Below the kiosk's cup space lies the refrigeration bay, with its dust and warm air. The cabinet's liner separates the two, but stops short of the door. Your part bridges the door's side of that gap.

Heights are from the floor, depths from the door's outer face. The door's face is 1.5 mm steel, so its back is at depth 1.5. The side edges leave 957 mm between them. A 2.5 mm stiffening frame runs round the door's rear, its front at depth 47.5. The liner ends in an upright lip, front face at depth 60.5, from 500 to 515 high. A self-adhesive rubber wiper, 25 wide and 2 thick, closes the last stretch. It must touch the lip at mid-height and swing away with the door.

There is no load but the wiper's drag. 300 needed yearly.

This is a long, unloaded shelf, so one strip of 1.5 mm DC01 with a single bend will do. It is laser-cut, bent and welded into the door before painting.

The shelf's top is at 508 mm. The 2 mm wiper on it then meets the lip between 508 and 510, near the middle of its 15 mm height.

The rear edge stops at depth 46, which leaves 1.5 mm to the door's rear frame. The wiper sticks to the last 10 mm of the shelf and spans the other 15 to the lip, with half a millimetre of press.

The front flange turns down 20 mm against the door's face. It gives the weld a flat seat and keeps the 957 mm shelf from sagging. The ends run right up to the door's side edges and are welded to them.

The model, in build123d:

```python
"""Door ledge. With its wiper it shuts the food space off from the refrigeration bay."""

from build123d import *

WIDTH = 960
HALF = WIDTH / 2
SKIN = 1.5
DOOR_THICK = 50
TUBE = 30
SHELF_RAIL_Z = 443.5
TRAY_SIZE = (530, 162, 40)
SHELF_RISE = TRAY_SIZE[2]
SHELF_Z = SHELF_RAIL_Z + TUBE / 2 + SHELF_RISE + SKIN
LEDGE_TOP = SHELF_Z + 8


def side(x=0):
    """A sketch plane for y and z."""
    return Plane.YZ.offset(x)


def outline(plane, points):
    """A closed sketch through corners (u, v), rounded corners (u, v, radius) and arcs (through u, v, to u, v)."""
    with BuildSketch() as shape:
        with BuildLine():
            runs = [[points[0][:2]]]
            for point in [*points[1:], points[0]]:
                if len(point) == 4:
                    ThreePointArc(runs[-1][-1], point[:2], point[2:])
                    runs.append([point[2:]])
                elif point[:2] != runs[-1][-1]:
                    runs[-1].append(point[:2])
            for run in runs:
                if len(run) > 1:
                    Polyline(*run)
        make_face()
        for u, v, radius in (point for point in points if len(point) == 3):
            fillet(shape.vertices().sort_by_distance((u, v, 0))[0], radius)
    return plane * shape.sketch


def strip(plane, points, thick, radius=None):
    """The section of bent sheet: one face runs through the points, and the metal lies to their left."""
    inner, corners = radius or thick, [Vector(point) for point in points]
    lefts = [Vector(a.Y - b.Y, b.X - a.X).normalized() for a, b in zip(corners, corners[1:])]
    near, far = [], []
    for corner, a, b in zip(corners, [lefts[0], *lefts], [*lefts, lefts[-1]]):
        across, turn = corner + (a + b) * (thick / (1 + a.dot(b))), a.cross(b).Z
        radii = ((), ()) if abs(turn) < 1e-6 else ((inner + thick,), (inner,)) if turn > 0 else ((inner,), (inner + thick,))
        near.append((corner.X, corner.Y, *radii[0]))
        far.append((across.X, across.Y, *radii[1]))
    return outline(plane, near + far[::-1])


with BuildPart() as ledge:
    extrude(strip(side(), [(DOOR_THICK - 4, LEDGE_TOP), (SKIN, LEDGE_TOP), (SKIN, LEDGE_TOP - 20)], SKIN), HALF - SKIN, both=True)

result = ledge.part
```
